A van door bracket is bolted to the door from the far side, where nobody can hold a nut. This part gives each M8 bolt its thread.

- Sits inside a 4 mm steel web, at a 14.2 mm hole. The side flange's inner face is 11 mm from the hole's centre, with a 3.2 mm inside bend radius.
- Outside the web lies a 1.5 mm plastic pad with a 14.4 mm hole, then the door plate. The bolt enters from there.
- At least 6 mm of full thread.
- The bolt's preload must not pass through the pad, which would creep.
- Must neither turn nor drop out when the bolt is driven with 20 N m.
- Road salt, -30 to +80 °C.
- 150,000 a year, three per bracket.

The thread has to become part of the web, so I weld the nut on. Low-carbon C10C suits both cold heading and welding. A ring projection 0.8 mm wide and 0.3 mm high, just outside the hole, concentrates the welding current. At its 7.65 mm radius, 20 N m is 2.6 kN over about 38 mm² of ring, or 68 MPa.

A 14 mm pilot centres the nut in the 14.2 mm hole. It ends 5.5 mm beyond the ring's crest, the web's 4 mm plus the pad's 1.5 mm, so it reaches the door plate and carries the preload steel to steel. Once the ring has melted down it stands up to 0.3 mm proud, which keeps the contact on the steel.

The body is 16.4 mm across and, with the ring, 5.5 mm high. The pilot's end has an 11.5 mm opening, 3 mm deep, and the thread begins behind it with a countersunk mouth. That leaves 7.5 mm of thread.

The model, in OpenSCAD:

```openscad
// Weld nut. It stands on its ring projection, whose collapse in welding is left out

$fn = 96;

SHEET = 4;
BOLT_D = 8;
NUT_HOLE_D = 14.2;
PAD_T = 1.5;

// body and ring projection inside the web
NUT_D = 16.4;
NUT_H = 5.5;
WELD_W = 0.8;
WELD_H = 0.3;

// the pilot reaches through the pad to the door and takes the bolt's preload
PILOT_D = 14;
PILOT_L = SHEET + PAD_T;

OPENING_D = 11.5;
OPENING_L = 3;
NUT_MOUTH = 0.5;

ring = (NUT_D + NUT_HOLE_D) / 4;
floor_z = PILOT_L - OPENING_L;
eps = 0.01;

// Half section of a disc with its lower edge rounded
module disc_profile(d, h, r) {
    hull() {
        square([d / 2 - r, h]);
        translate([0, r]) square([d / 2, h - r]);
        translate([d / 2 - r, r]) circle(r);
    }
}

// The hull's circle stays right of the axis
module body() {
    translate([0, -NUT_H]) disc_profile(NUT_D, NUT_H - WELD_H, 0.5);
}

module projection() {
    polygon([
        [ring + WELD_W / 2, -WELD_H - eps],
        [ring + WELD_W / 2, -WELD_H],
        [ring + WELD_W / 8, 0],
        [ring - WELD_W / 8, 0],
        [ring - WELD_W / 2, -WELD_H],
        [ring - WELD_W / 2, -WELD_H - eps]
    ]);
}

module pilot() {
    translate([0, -WELD_H - eps]) square([PILOT_D / 2, PILOT_L + WELD_H + eps]);
}

module opening() {
    translate([0, floor_z]) disc_profile(OPENING_D, OPENING_L + eps, 0.3);
}

module bolt_hole() {
    polygon([
        [0, -NUT_H - eps],
        [BOLT_D / 2, -NUT_H - eps],
        [BOLT_D / 2, floor_z - NUT_MOUTH],
        [BOLT_D / 2 + NUT_MOUTH + eps, floor_z + eps],
        [0, floor_z + eps]
    ]);
}

rotate_extrude()
    difference() {
        union() {
            body();
            projection();
            pilot();
        }
        opening();
        bolt_hole();
    }
```
